- Couples a loose gear to its shaft when the operator throws a feed lever. Each milling machine has one for the cross feed and one for the knee: 600 a year.
- Shaft: splines 6 x 21 x 25; the clutch slides on them.
- Datum: the shifting pin's axis with the clutch out. The pin is 12 mm thick, lies across the shaft, and ends at least 20.5 mm from the shaft's axis. It moves the clutch 9 mm towards the gear.
- Gear: its face is 34 mm from the datum and carries five dogs, 32° wide, 7 mm high, 54 mm outside and 36 mm inside.
- Circlips on the shaft, 31 mm outside: one just before the gear's face, one 18 mm from the datum on the other side.
- Torque: up to 96 N m, on the knee's shaft.
- Shifted at standstill; hand-oiled surroundings.

This piece must slide easily yet pass 96 N m. I turn it from 20MnCr5, mill the dogs, broach the bore and case-harden it. The splines' flanks are lapped afterwards, since hardening distorts them and the clutch has to slide by hand.

The dogs match the gear's: five of 32°, 7 mm high. The 9 mm stroke closes a 2 mm gap and then brings them in to full height. Each flank carries 96 / 0.0225 / 5 = 850 N on 9 x 7 mm, about 14 MPa. Their 36 mm inside diameter passes over the 31 mm circlip by the gear.

The body is 36 mm long. Over that length the six splines see 96 / 0.0115 / 6 = 1.4 kN each, about 20 MPa.

The groove is 12.1 mm wide for the 12 mm pin, so little of the lever's movement is lost. Its floor is 40 mm in diameter: the pin's end stays clear of it, and 7.5 mm of steel remains over the splines.

The model, in CadQuery:

```python
"""Axis clutch."""

from math import cos, radians, sin
import cadquery as cq


def polar(r, angle):
    return (r * cos(radians(angle)), r * sin(radians(angle)))


def stepped(steps, bore=0, start=0, edge=0.5):
    """Turns steps of (diameter, z at which it ends) from z = start, with both ends chamfered."""
    profile, z = [], start
    for d, end in steps:
        profile += [(d, z), (d, end)]
        z = end
    first, last = steps[0][0], steps[-1][0]
    profile = [(bore, start), (first - 2 * edge, start), (first, start + edge), *profile[1:-1], (last, z - edge), (last - 2 * edge, z), (bore, z)]
    return cq.Workplane("XZ").polyline([(d / 2, z) for d, z in profile]).close().revolve(360, (0, 0, 0), (0, 1, 0))


def spline_bore(size, start, end):
    """The bore of a hub with straight-sided splines: size is (count, minor, major, width)."""
    count, minor, major, width = size
    plane = cq.Workplane("XY", origin=(0, 0, start))
    slot = plane.rect(major + 2, width).extrude(end - start)
    slots = slot
    for i in range(1, count // 2):
        slots = slots.union(slot.rotate((0, 0, 0), (0, 0, 1), i * 360 / count))
    return slots.intersect(plane.circle(major / 2).extrude(end - start)).union(plane.circle(minor / 2).extrude(end - start))


def dogs(body, outer, inner, start, end):
    """Clutch dogs on an end face."""
    dog = (
        cq.Workplane("XY", origin=(0, 0, start))
        .moveTo(*polar(inner / 2, -DOG_ANGLE / 2))
        .lineTo(*polar(outer / 2, -DOG_ANGLE / 2))
        .threePointArc((outer / 2, 0), polar(outer / 2, DOG_ANGLE / 2))
        .lineTo(*polar(inner / 2, DOG_ANGLE / 2))
        .threePointArc((inner / 2, 0), polar(inner / 2, -DOG_ANGLE / 2))
        .close()
        .extrude(end - start)
    )
    for i in range(DOGS):
        body = body.union(dog.rotate((0, 0, 0), (0, 0, 1), i * 360 / DOGS))
    return body


DOGS = 5
DOG_ANGLE = 32
DOG_HEIGHT = 7
SPLINE_25 = (6, 21, 25, 5)
CLUTCH_LENGTH = 36


def dog_clutch(d, groove, dog_bore):
    """Its groove's middle is z = 0; the dogs point to +z."""
    half = CLUTCH_LENGTH / 2
    body = stepped([(d, -6.05), (groove, 6.05), (d, half)], start=-half)
    return dogs(body, 54, dog_bore, half, half + DOG_HEIGHT)


clutch = dog_clutch(56, 40, 36).cut(spline_bore(SPLINE_25, -CLUTCH_LENGTH, CLUTCH_LENGTH))

result = clutch
```
